Two hidden cross rails carry the upholstered back of a miniature chair, one at the bottom and one at the top. Please design the rail.

All sizes count from its axis. The uprights' inner faces are 44 mm apart, each with a socket 1.4 mm in diameter and 1.8 mm deep on the axis. A bent panel, 0.8 mm thick and 42.9 mm wide, ends directly over the axis, with its front face 1.5 mm in front of it. Cloth 0.5 mm thick then rolls round rail and panel end, and must finish level with the uprights' scrolls, which have a 2 mm radius.

A 5 N thumb on the middle of the panel gives each rail 2.5 N. Yearly number: 1,200.

The cloth has to roll smoothly to a 2 mm radius, so the rail under it is round with a 1.5 mm radius. I turn it from maple dowel. Nothing of it shows, so it stays bare, which also suits the glue.

Along half of its front a rebate 0.8 mm deep takes the panel. The panel's face then continues the round without a step under the cloth, and its end has a shoulder to butt against.

Each end has a spigot 1.35 mm thick and 1.6 mm long, leaving 0.05 mm for glue on the diameter and 0.2 mm at the socket's bottom. The spigot's radius of 0.675 mm lies just below the rebate's floor at 0.7 mm, so milling the rebate leaves it round. Bending at mid-span is the hardest load: 2.5 × 44 / 4 = 27.5 N mm. A 2.2 mm round fits wholly below the rebate's floor, and on its 1.05 mm³ alone that is 26 MPa, well within maple's strength.

CAD program (CadQuery, mm):

```python
"""Back rail. Its axis lies along Y, its front faces up (+Z), and the panel runs off toward +X."""

import cadquery as cq

WIDTH = 50
SIDE_T = 3
INSIDE = WIDTH - 2 * SIDE_T
GLUE = 0.05  # room for glue in a round seat
ROLL_R = 1.5
ROLL_SOCKET = 1.4
ROLL_SPIGOT_L = 1.6
FORMER_T = 0.8
FORMER_REAR = ROLL_R - FORMER_T

# Round cross rail with a spigot at each end and a rebate for the bent panel, the former
rebate = cq.Workplane("XY", origin=(0, 0, FORMER_REAR)).box(
    ROLL_R, WIDTH, FORMER_T, centered=(False, True, False)
)
rail = (
    cq.Workplane("XZ")
    .circle(ROLL_R)
    .extrude(INSIDE / 2, both=True)
    .circle((ROLL_SOCKET - GLUE) / 2)
    .extrude(INSIDE / 2 + ROLL_SPIGOT_L, both=True)
    .cut(rebate)
)

result = rail
```
